Where a robot link meets a turning joint, sixteen sunk screws and a narrow ring gap need covering. With z = 0 at the joint housing's end face and z pointing into the housing: the link has a groove 169 mm across from z = -12 to 0, and is up to 180 mm across from there down to z = -24, where the part waits while the screws are driven. The housing's machined end face runs from 171 to 180 mm diameter and turns against the link at up to 125°/s, a full turn each way. The part stays with the link. It must keep dust and splashes out of the gap with little drag, and come off when the joint is exchanged. Lip seals further in hold the grease. 1200 a year.

The body and the seal want different things: a firm grip on the link and a light touch on the housing. One silicone ring does both. Its body is moulded with a 168 mm bore and 179 mm outside, 1 mm under size, so it hugs the neck and ends flush with the 180 mm housing. Waiting below the groove, over up to 180 mm, it stretches 7%.

The body stops 1 mm short of the turning face. From there a thin lip, 0.6 mm wide at its tip, stands out 1.3 mm, so the face bends it by 0.3 mm: enough to touch all round, too little to drag much. Stretched on, the lip runs near 175.5 mm diameter, the middle of the machined face. It is greased, and rubs at only 0.19 m/s. The outer edges are rounded to 0.8 mm. The ring is pressed in a shut mould.

CAD program (CadQuery, mm):

```python
"""Shoulder joint band. Once it is stretched on, its greased lip runs in the middle of the housing's machined end."""

import cadquery as cq

BAND_GAP, BAND_LIP = 1, 1.3  # from a joint's band to the turning housing, and the lip that closes it
BAND_STRETCH = 1  # off every diameter, as moulded
LEAD_IN = 0.5
BAND_EDGE = 0.8

neck = 169  # outer diameter
window = 12  # width of the band's groove
d = 180  # barrel
gear_d = 170


def make_band(neck, window, d, top):
    """Moulded under size, so that it hugs the neck over the screws."""
    return (
        cq.Workplane("XY", origin=(0, 0, -window))
        .circle((d - BAND_STRETCH) / 2)
        .circle((neck - BAND_STRETCH) / 2)
        .extrude(window + top)
        .edges(cq.selectors.RadiusNthSelector(-1))
        .fillet(BAND_EDGE)
    )


track, tip = (gear_d + 2 * LEAD_IN + d) / 2 - BAND_STRETCH, BAND_LIP - BAND_GAP
lip = (
    cq.Workplane("XZ")
    .polyline([
        ((track - 1.4) / 2, -BAND_GAP),
        ((track + 0.6) / 2, -BAND_GAP),
        ((track + 0.5) / 2, tip),
        ((track - 0.7) / 2, tip),
    ])
    .close()
    .revolve(360, (0, 0, 0), (0, 1, 0))
)

result = make_band(neck, window, d, -BAND_GAP).union(lip)
```
